Design the holder for a quadcopter's GPS and antennas, behind its body. x is forward from the frame's centre, y left, z up from the lower deck, in mm.

- It fixes to two knurled 5 mm standoffs at (-99.75, ±11), between decks 30 mm apart that both end at x -105.2, and goes on from above without screws.
- GPS module: 18 x 18 x 6, facing the sky, removable, with a plug underneath.
- Two SMA bulkhead jacks point up and at least 50 degrees apart: 6.35 thread, 13 long, on an 8 mm hexagon 2 thick. Their nuts take 0.3 N m.
- Their 1.13 mm leads arrive from the front, about z 9.
- A control aerial 4 mm thick lies across the frame and comes out by hand.
- Stay ahead of x -150, and 5 mm clear of 254 mm propellers centred at (-134, ±152.5).
- Outdoors, with knocks; 500 a year.

Raked bosses, clips and a hollow would need a mould with several side cores, so I print it from PA12 powder, which is tough and springs back.

Each standoff runs in a 5.4 mm sleeve with three ribs on a 4.85 mm circle. A slit on the inner side lets the sleeve open and grip. The back slopes at 35 degrees and carries the GPS pocket, 18.3 mm square. Two lips hold the module, and a window beneath passes its plug and a push-out rod.

The bosses point 60 degrees apart. Each jack's hexagon sits in a matching recess behind a 4 mm wall, so its nut tightens without a second spanner; 1.2 mm of wall remains at the corners.

The aerial snaps up between two jaws on each side with a 1.8 mm gap, so each moves 1.1 mm. Over 11 mm of length that strains the 1.3 mm root by at most 1.5 x 1.3 x 1.1 / 11² = 1.8 %. Gaps round the jaws open downward, which lets the powder out.

The model, in CadQuery:

```python
"""Tail mount. As tall as the standoffs, between deck and top plate. Drawn free: the sleeves spring open on the standoffs."""

import math
import cadquery as cq

POST_H = 30
POST_D = 5
TAIL_POST_X, TAIL_POST_Y = -99.75, 11
CORNER_R = 1
TAIL_X, TAIL_HALF_W, TAIL_END_H, TAIL_SLOPE, BRIDGE_X = -138.5, 10.7, 8.2, 35, -104
SLEEVE_R, SLEEVE_BLEND_R, TAIL_CORNER_R = 4, 4, 2.5
SLEEVE_BORE, RIB_CIRCLE, RIB_COUNT, RIB_R, RIB_LEAD = POST_D + 0.4, POST_D - 0.15, 3, 0.7, 0.5  # ribs grip the standoff's knurl
SLEEVE_SLIT = 0.6  # makes the sleeve's front a spring
HEX_PLAY, BOSS_BORE, BOSS_WALL = 0.25, 6.7, 4  # the jack's hexagon lies deep, in the boss's root
HOLLOW_X, HOLLOW_H = -116.4, 15
GPS_W, GPS_R, GPS_RIM = 18.3, 0.5, 1.6  # takes an 18 x 18 x 6 GPS module (BN-180 size)
GPS_DEPTH, GPS_WINDOW = 6.25, (12.5, 8)  # the module's edges hold each lip 0.1 open; its plug and a push-out rod pass the window
LIP_L, LIP_H, LIP_REACH = 8.5, 0.9, 0.4
AERIAL_X, AERIAL_H, AERIAL_D, AERIAL_SLIT = -114, 4.5, 4.4, 1.8  # takes a T aerial 4 thick; down to 2.2 it is caught, and tied
JAW_ROOT_H, JAW_NOSE_H, JAW_LAND, JAW_T, JAW_TIP_T = 14, 3, 0.5, 1.3, 0.6  # the slit lies between two spring jaws
JAW_SKIN, JAW_GAP, JAW_SWING = 1.2, 0.5, 1.8  # they hang free behind the side wall's outer skin, with a gap along both flanks
TIE_X, TIE_H, TIE_D = -107.4, 3.6, 2.8
BOSS_AT, BOSS_D, BOSS_L, BOSS_EDGE_R, BOSS_BLEND_R = (-116.6, 9.6, 28.2), 12, 14, 0.5, 2
JACK_RAKE, JACK_SPLAY = 30, 30
SMA_AF = 8


def other_side(corners):
    return [(x, -y) for x, y in reversed(corners)]


def other_end(corners):
    return [(-x, y) for x, y in reversed(corners)]


def jack_plane(side):
    """The face of an antenna boss, with z along the jack."""
    rake, splay = math.radians(JACK_RAKE), math.radians(JACK_SPLAY)
    along = (-math.sin(rake) * math.cos(splay), side * math.sin(splay), math.cos(rake) * math.cos(splay))
    return cq.Plane((BOSS_AT[0], side * BOSS_AT[1], BOSS_AT[2]), (math.cos(rake), 0, math.sin(rake)), along)


def above(plane):
    """A block that covers all of the part on the plane's upper side."""
    return cq.Workplane(plane).rect(400, 400).extrude(100)


slope = math.radians(TAIL_SLOPE)
back = cq.Plane((TAIL_X, 0, TAIL_END_H), (math.cos(slope), 0, math.sin(slope)), (-math.sin(slope), 0, math.cos(slope)))
post, bosses = (TAIL_POST_X, TAIL_POST_Y), [jack_plane(1), jack_plane(-1)]
hollow_half_w, gps_x = TAIL_POST_Y - SLEEVE_R, GPS_RIM + GPS_W / 2
blend_x, blend_y = TAIL_POST_X - SLEEVE_R / math.sqrt(2), TAIL_POST_Y + SLEEVE_R / math.sqrt(2)
flanks = [post, (blend_x, blend_y), (blend_x - blend_y + TAIL_HALF_W, TAIL_HALF_W), (TAIL_X, TAIL_HALF_W)]
lip = [(-LIP_H, LIP_L, GPS_W / 2 + 0.1, TAIL_HALF_W), (0, LIP_L, GPS_W / 2 - LIP_REACH, TAIL_HALF_W),
       (LIP_H, LIP_L - 3 * LIP_H, GPS_W / 2, TAIL_HALF_W - LIP_H / 2)]
clip = cq.Plane((AERIAL_X, hollow_half_w, 0), (1, 0, 0), (0, -1, 0))
seat, nose = AERIAL_D / 2, AERIAL_SLIT / 2
jaw = [(seat, 0), (seat + JAW_TIP_T, 0), (seat + JAW_T, JAW_ROOT_H), (seat, JAW_ROOT_H),
       (seat, JAW_NOSE_H + seat - nose), (nose, JAW_NOSE_H), (nose, JAW_NOSE_H - JAW_LAND)]
jaw_room, jaw_room_w = [(seat + JAW_TIP_T + JAW_SWING, 0), (seat + JAW_T + JAW_GAP, JAW_ROOT_H)], TAIL_HALF_W - JAW_SKIN - hollow_half_w

# Wedge, and the left antenna boss blended into it
mount = (
    cq.Workplane("XY")
    .polyline(flanks + other_side(flanks)).close()
    .extrude(POST_H)
    .edges("|Z").edges(">>X[1]").fillet(SLEEVE_BLEND_R)
    .edges("|Z").edges("<X").fillet(TAIL_CORNER_R)
    .cut(above(back))
)
boss = cq.Workplane(bosses[0]).transformed(rotate=(0, 0, 180)).circle(BOSS_D / 2).extrude(-BOSS_L)
mount = (
    mount.union(boss)
    .edges("%ELLIPSE").filter(lambda e: e.Center().x > TAIL_X + TAIL_CORNER_R)
    .fillet(BOSS_BLEND_R)
    .faces(cq.selectors.NearestToPointSelector(BOSS_AT)).edges()
    .fillet(BOSS_EDGE_R)
)

# Sleeve: its sprung front presses the standoff onto the two rear ribs
sleeve = cq.Workplane("XY", origin=(*post, 0)).circle(SLEEVE_R).extrude(POST_H)
bore = cq.Workplane("XY", origin=(*post, 0)).circle(SLEEVE_BORE / 2).extrude(POST_H)
slit = (
    cq.Workplane("XY")
    .box(SLEEVE_SLIT, SLEEVE_R, POST_H, centered=False)
    .translate((TAIL_POST_X, TAIL_POST_Y - SLEEVE_R, 0))
)
ribs = (
    cq.Workplane("XY", origin=(*post, 0))
    .polarArray(RIB_CIRCLE / 2 + RIB_R, 0, 360, RIB_COUNT)
    .circle(RIB_R)
    .extrude(POST_H)
    .edges("%CIRCLE").chamfer(RIB_LEAD)
)
mount = mount.union(sleeve).cut(bore).cut(slit).union(ribs)

# Clip for the control aerial: a notch, two jaws with a lead-in behind the skin, and a hole for a cable tie
notch = (
    cq.Workplane(clip)
    .moveTo(-seat, 0)
    .lineTo(-seat, AERIAL_H)
    .threePointArc((0, AERIAL_H + seat), (seat, AERIAL_H))
    .lineTo(seat, 0)
    .close()
    .moveTo(TIE_X - AERIAL_X, TIE_H).circle(TIE_D / 2)
    .extrude(-2 * SLEEVE_R)
)
room = (
    cq.Workplane(clip).workplane(offset=JAW_GAP)
    .polyline(jaw_room + other_end(jaw_room)).close()
    .extrude(-JAW_GAP - jaw_room_w)
)
jaws = (
    cq.Workplane(clip)
    .polyline(jaw).close()
    .polyline(other_end(jaw)).close()
    .extrude(JAW_GAP - jaw_room_w)
    .edges("|Y").edges(">>Z[-2]").fillet(CORNER_R)
)
mount = mount.cut(notch).cut(room).union(jaws)

# The right half mirrors the left
mount = mount.cut(above("XZ")).mirror("XZ", union=True)

# A hexagonal way in for each jack
for face in bosses:
    mount = mount.cut(cq.Workplane(face).circle(BOSS_BORE / 2).extrude(-BOSS_L))
    mount = mount.cut(
        cq.Workplane(face).workplane(offset=-BOSS_WALL)
        .polygon(6, (SMA_AF + HEX_PLAY) / math.cos(math.pi / 6))
        .extrude(-BOSS_L)
    )

# The hollow for the leads is open below and in front
hollow = (
    cq.Workplane("XZ")
    .polyline([(HOLLOW_X, 0), (TAIL_POST_X, 0), (TAIL_POST_X, POST_H), (BRIDGE_X, POST_H),
               (BRIDGE_X, HOLLOW_H + BRIDGE_X - HOLLOW_X), (HOLLOW_X, HOLLOW_H)])
    .close()
    .extrude(hollow_half_w, both=True)
)
mount = mount.cut(hollow)

# GPS pocket, its two lips, and the window from under the module's middle into the hollow
pocket = (
    cq.Workplane(back)
    .center(gps_x, 0)
    .placeSketch(cq.Sketch().rect(GPS_W, GPS_W).vertices().fillet(GPS_R))
    .extrude(-GPS_DEPTH)
)
mount = mount.cut(pocket)
for side in (1, -1):
    sections = [
        cq.Workplane(back).workplane(offset=rise)
        .center(gps_x, side * (inner + outer) / 2)
        .rect(length, outer - inner)
        .val()
        for rise, length, inner, outer in lip
    ]
    mount = mount.union(cq.Workplane(obj=cq.Solid.makeLoft(sections, True)))
window = (
    cq.Workplane(back).workplane(offset=-GPS_DEPTH)
    .center(GPS_RIM + GPS_W - GPS_WINDOW[0] / 2, 0)
    .placeSketch(cq.Sketch().rect(*GPS_WINDOW).vertices().fillet(CORNER_R))
    .extrude(-HOLLOW_H)
)
mount = mount.cut(window)

result = mount
```
